- Joins a small robot's wheel to its gear motor, and lets the wheel come off with a hand tool.
- Shaft: 3 mm, standing 14 mm out of the gearhead; the outer 7 mm has a flat 0.5 mm deep. A bush takes the first 0.5 mm.
- Wheel disc: aluminium, with a 6 H7 bore 2.8 mm long. The outer end of that bore lies 4.8 mm from the gearhead's face, at the bottom of a dish 37 mm across. The dish's rim stands 5.4 mm above its bottom.
- The tool must reach past the disc without marking it.
- Torque: 47 mN m at stall, both ways. The wheel must run true.
- The disc stays on for good.
- Dry floors.
- 40 a year.

The hub needs a true bore, a grip on the disc and a thread that lasts. Brass suits all three, and at 40 a year it is turned from bar, with spigot, shoulder and bore cut in one chucking so that they run true.

The spigot is 2.8 mm long, as deep as the disc's bore. It is turned to 6.02 mm and then knurled up to 6.08, so its teeth cut into the aluminium. Stall torque puts 47 / 3 = 16 N on them.

An M2 set screw grips the shaft, and decides the collar's length. It sits 6.8 mm above the shoulder, 1.4 mm beyond the dish's rim, so a key reaches it straight from the side. That is 11.6 mm from the gearhead, on the shaft's flat. The collar runs on to 9 mm and ends 0.2 mm short of the shaft's tip.

At 8 mm across, the collar gives the M2 thread 2.5 mm of wall, and a 3 mm screw resting on the flat ends flush.

CAD program (CadQuery, mm):

```python
"""Hub. Z = 0 is the shoulder, 4.8 mm from the gearhead's face, and +Z runs outward along the shaft."""

import cadquery as cq

SHAFT_D = 3.0
WEB_T = 1.0
BOSS_L = 1.8
SPIGOT_D, SPIGOT_L, PRESS = 6.0, BOSS_L + WEB_T, 0.02  # the spigot is then knurled up to 6.08
COLLAR_D, COLLAR_L, HUB_EDGE = 8.0, 9.0, 0.3
SCREW_D = 2.0
SCREW_Z = 6.8

spigot = (SPIGOT_D + PRESS) / 2
hub = (
    cq.Workplane("XZ")
    .polyline([  # the bore is 3 H7, for the gear motor's shaft
        (SHAFT_D / 2, -SPIGOT_L), (spigot, -SPIGOT_L), (spigot, 0), (COLLAR_D / 2, 0),
        (COLLAR_D / 2, COLLAR_L), (SHAFT_D / 2, COLLAR_L),
    ])
    .close()
    .revolve(360, (0, 0), (0, 1))
    .faces("<Z").edges().chamfer(HUB_EDGE)
    .faces(">Z").edges(cq.selectors.RadiusNthSelector(-1)).chamfer(HUB_EDGE)
)
screw = (
    cq.Workplane("XZ")
    .center(0, SCREW_Z)
    .circle(SCREW_D / 2)  # M2, for an ISO 4026 set screw
    .extrude(COLLAR_D)
)

result = hub.cut(screw)
```
